Job: join a compass needle to its jewel bearing, and keep the pair on its pivot however the compass is held.

Heights in mm from the needle's underside. The needle is steel, 0.4 thick, with a Ø3 hole. The jewel is sapphire, Ø2 × 1.2, open side down, with its top at 2.4; the pivot's tip touches it at 1.9. The pivot is Ø0.95, and a Ø2.2 collar on it reaches up to −1.55. The capsule's ceiling above is at 3.5, flat over Ø4.4.

The needle must tilt 5° freely. Turned over, it may drop about 1 mm, but the pivot has to stay inside, so that it finds the jewel again. Sapphire chips if it is squeezed hard. Everything runs in paraffin oil, for life, and must not be magnetic. 50,000 pieces a year.

Ductile brass can be folded over both needle and jewel without glue in the oil, so the hub is turned and reamed from C260 bar in one chucking, which keeps jewel and needle concentric.

The jewel sits on a shoulder at 1.2, where its 2 mm seat meets a 1.8 mm bore. A thin lip, 0.2 mm, is closed over its top; a light lip spares the sapphire. Below, a 2.9 mm neck takes the needle, and a 0.3 mm rim is spread to Ø3.5 under it.

The bore leaves 0.42 round the pivot. At the rim, 2.2 below the tip, that allows about 11° of tilt. The body is Ø4 and the lip ends at 2.6, so the hub meets the ceiling after 0.9. The bore reaches 2.2 below the tip, so the pivot is then still 1.3 inside. The heavy needle hangs low, which keeps the pair stable.

The model, in CadQuery:

```python
"""Hub. As staked: the rim is spread under the needle, and the lip is closed over the jewel, which sits on a shoulder."""

import cadquery as cq

GLUE = 0.1
NEEDLE_T = 0.4
HUB_D, HUB_H, HUB_BORE, HUB_NECK, HUB_RIM_D, HUB_RIM_T = 4, 2.4, 1.8, 3, 3.5, 0.3
HUB_LIP_D, HUB_LIP_BORE, HUB_LIP_T = 2.6, 1.6, 0.2
JEWEL_D = 2
JEWEL_H = 1.2

rim_d = HUB_RIM_D
rim_t = HUB_RIM_T
lip_bore = HUB_LIP_BORE
lip_t = HUB_LIP_T

bore, neck, seat = HUB_BORE / 2, (HUB_NECK - GLUE) / 2, HUB_H - JEWEL_H
hub = (
    cq.Workplane("XZ")
    .polyline([
        (bore, -rim_t), (rim_d / 2, -rim_t), (rim_d / 2, 0),
        (neck, 0), (neck, NEEDLE_T), (HUB_D / 2, NEEDLE_T), (HUB_D / 2, HUB_H),
        (HUB_LIP_D / 2, HUB_H), (HUB_LIP_D / 2, HUB_H + lip_t),
        (lip_bore / 2, HUB_H + lip_t), (lip_bore / 2, HUB_H),
        (JEWEL_D / 2, HUB_H), (JEWEL_D / 2, seat), (bore, seat),
    ])
    .close()
    .revolve(360, (0, 0, 0), (0, 1, 0))
)

result = hub
```
